This cover closes a laboratory balance under its pan. It must shed spilled water and ethanol and never touch a weighed part. Sizes in mm from the centre of the plan, z up from the bench.

- Base: outline 354 x 248, with an upright tongue 349.8 x 243.8 from z 60.7 to 63.5. M4 bosses at (±132, ±112), z 63.5.
- Pan skirt: inside 349 x 243, lower edge at z 70. It can shift 0.5 sideways and sink 2.
- Four posts, 16.5 across, rise through the cover at (±154, ±101). Each carries a cap with its underside at z 119.5 and a hanging rim, 34 inside, down to z 117. They sink 2 as well.
- Moving frames below reach z 108. In plan they fill y ±74 to ±98 out to x ±166, and x ±142 to ±166 right across. The yoke that carries them, no higher, fills x ±20, and x ±48 from y ±69 to ±103. Between these the space is free down to z 90, and from x 20 to 70 down to the leaf spring.
- A leaf spring at (34, 0), top at z 80.3, must not be thrown up by more than 2 in transport.
- 2,000 a year.

Liquid has to be led away, since any seal on the pan would carry load. The upper body is 344 x 236 mm, which leaves the skirt 2 mm even when the pan has shifted. At its foot a flange slopes outward and ends in a 1.4 mm lip that hangs outside the base's tongue.

The posts pass through 22 mm openings with collars 4 mm high. The collars are narrower than the hanging rims and stay 1.5 mm below the caps when these sink. The screws sit in niches that are open to the outside, on seats raised 1 mm, so liquid runs round them.

I mould it in PBT-GF30, which is stiff and bears wiping with ethanol. The skin is 2.5 mm and everything draws in one direction. Two ribs 7 mm deep stiffen the roof. A third reaches down to z 81.8 and stops the leaf spring after 1.5 mm.

The model, in CadQuery:

```python
"""Top housing."""

from math import radians, tan
import cadquery as cq

BASE_L = 354
BASE_W = 248
BASE_R = 8
BASE_DRAFT = 1
RIM_Z = 66
LEDGE_Z, ROOF_Z, COLLAR_Z, SKIN = 63.5, 112, 116, 2.5
LIP_Z = 61
LIP_T = 1.4
EAVE_Z = 65.3
HOUSING_L, HOUSING_W, LUG_X, LUG_Y, LUG_Z = 344, 236, 132, 112, 67
DAMPER_X = 154
DAMPER_Y = 101
CHANNEL_Y = 86
FRAME_W = 24
WEIGHT_X = 34
DRIVE_Z = 27.3
BRACKET_T = 1.5
SPACER_L = 50
SIDES = (-1, 1)


def corners(x, y):
    return [(i * x, j * y) for i in SIDES for j in SIDES]


def wall_y(z):
    """How far the drafted long walls of the base stand from the middle at height z."""
    return BASE_W / 2 - (RIM_Z - z) * tan(radians(BASE_DRAFT))


DAMPERS = corners(DAMPER_X, DAMPER_Y)
LUGS = corners(LUG_X, LUG_Y)
BRACKET_Z = DRIVE_Z + BRACKET_T


def block(x, y, length, width, radius, z0, z1, draft):
    """A rounded block that narrows from z0 towards z1, upward or downward."""
    outline = cq.Sketch().rect(length, width).vertices().fillet(radius)
    body = cq.Workplane("XY").placeSketch(outline).extrude(abs(z1 - z0), taper=draft)
    if z1 < z0:
        body = body.rotate((0, 0, 0), (1, 0, 0), 180)
    return body.translate((x, y, z0))


def post(places, tip_d, z0, z1, draft):
    root_d = tip_d + 2 * (z1 - z0) * tan(radians(draft))
    return (
        cq.Workplane("XY", origin=(0, 0, z0))
        .pushPoints(places)
        .circle(root_d / 2)
        .extrude(z1 - z0, taper=draft)
    )


ceiling, edge = ROOF_Z - SKIN, BASE_W / 2 - wall_y(LIP_Z)

housing = (
    block(0, 0, BASE_L - 2 * edge, BASE_W - 2 * edge, BASE_R - edge, LIP_Z, RIM_Z, 1)
    .faces(">Z").edges().chamfer(RIM_Z - EAVE_Z, 4)
    .union(block(0, 0, HOUSING_L, HOUSING_W, 6, RIM_Z, ROOF_Z, 1.5))
    .faces(">Z").edges().fillet(2.5)
    .cut(block(0, 0, BASE_L - 2 * (edge + LIP_T), BASE_W - 2 * (edge + LIP_T), BASE_R - edge - LIP_T, LIP_Z, LEDGE_Z, 2))
)

room = (
    block(0, 0, HOUSING_L - 2 * SKIN, HOUSING_W - 2 * SKIN, 3.5, LEDGE_Z, ceiling, 1.5)
    .faces(">Z").edges().fillet(1)
)
flare = (ceiling - LEDGE_Z) * tan(radians(1))
for x, y in corners(LUG_X, LUG_Y + 6):
    room = room.cut(block(x, y, 15.5 + 2 * flare, 27.5 + 2 * flare, 7 + flare, ceiling, LEDGE_Z, 1))
housing = housing.cut(room)

# Niches drain outward round the raised seats of the screws; collars keep spills out of the damper openings
for x, y in corners(LUG_X, LUG_Y + 6):
    housing = housing.cut(block(x, y, 12, 24, 5.5, ROOF_Z, RIM_Z, 1))
screw_holes = (
    cq.Workplane("XY", origin=(0, 0, LEDGE_Z))
    .pushPoints(LUGS)
    .circle(5 / 2)
    .extrude(LUG_Z - LEDGE_Z)
)
housing = (
    housing.union(post(LUGS, 8.4, RIM_Z, LUG_Z, 3))
    .cut(screw_holes)
    .union(post(DAMPERS, 25.6, ROOF_Z, COLLAR_Z, 2))
    .cut(post(DAMPERS, 22, ceiling, COLLAR_Z, 2))
)

# Roof ribs; the deep one guards the keeper spring in transport
for x in (-70, 70):
    housing = housing.union(block(x, 0, 1.6, 2 * CHANNEL_Y - FRAME_W - 8, 0.7, ceiling, ceiling - 7, 1))
housing = housing.union(block(WEIGHT_X, 0, 2.2, 40, 0.9, ceiling, BRACKET_Z + SPACER_L + 3, 0.7))

result = housing
```
